- Three of these stand on each transformer's cover, so 1,200 are needed a year.
- Each carries a 10 kV bushing's gasket and the three studs that hold the bushing down.
- Datum: the bushing's axis and the cover's top face. The steel cover is 8 mm thick with a 74 mm hole.
- Gasket: 71 mm inside, 104 mm outside, squeezed from 5 to 4 mm. It must lie above standing rainwater.
- Studs: M10, welded on at 70 mm radius, at 90°, 210° and 330°.
- Beside each stud a clamp's heel, 24 mm wide, presses down between 79 and 87 mm radius.
- Oil at 0.35 bar lifts the bushing with about 300 N.
- A lifting lug begins 101 mm from the axis, sideways.

This is a flat pad, so I laser it from 8 mm S235 plate and weld it to the cover. The 8 mm lifts the gasket clear of standing water, and the studs are welded to the pad, so the cover itself needs no stud holes.

The outline follows the load: a triangle through the three stud centres, grown by 24 mm all round. Its corners reach 94 mm from the axis, which puts the whole of each clamp's heel on steel. Its sides pass 59 mm from the axis, 7 mm outside the gasket. A full disc of 94 mm radius would carry the same parts but add steel between the studs that nothing uses.

Sideways the pad reaches 85 mm, so 16 mm stay free to the lifting lug for the weld. The 74 mm hole matches the cover's.

CAD program (build123d, mm):

```python
"""HV seat. A three-cornered pad that carries the claws' studs and lifts the gasket out of standing rain."""

import math
from build123d import *

HV_HOLE = 74
CLAW_R = 70
CLAW_ANGLES = (90, 210, 330)
HV_SEAT_T, HV_SEAT_R = 8, 24


def polar(r, angle):
    return r * math.cos(math.radians(angle)), r * math.sin(math.radians(angle))


with BuildPart() as p:
    with BuildSketch():
        Polygon(*[polar(CLAW_R, a) for a in CLAW_ANGLES], align=None)
        offset(amount=HV_SEAT_R)
        Circle(HV_HOLE / 2, mode=Mode.SUBTRACT)
    extrude(amount=HV_SEAT_T)

result = p.part
```
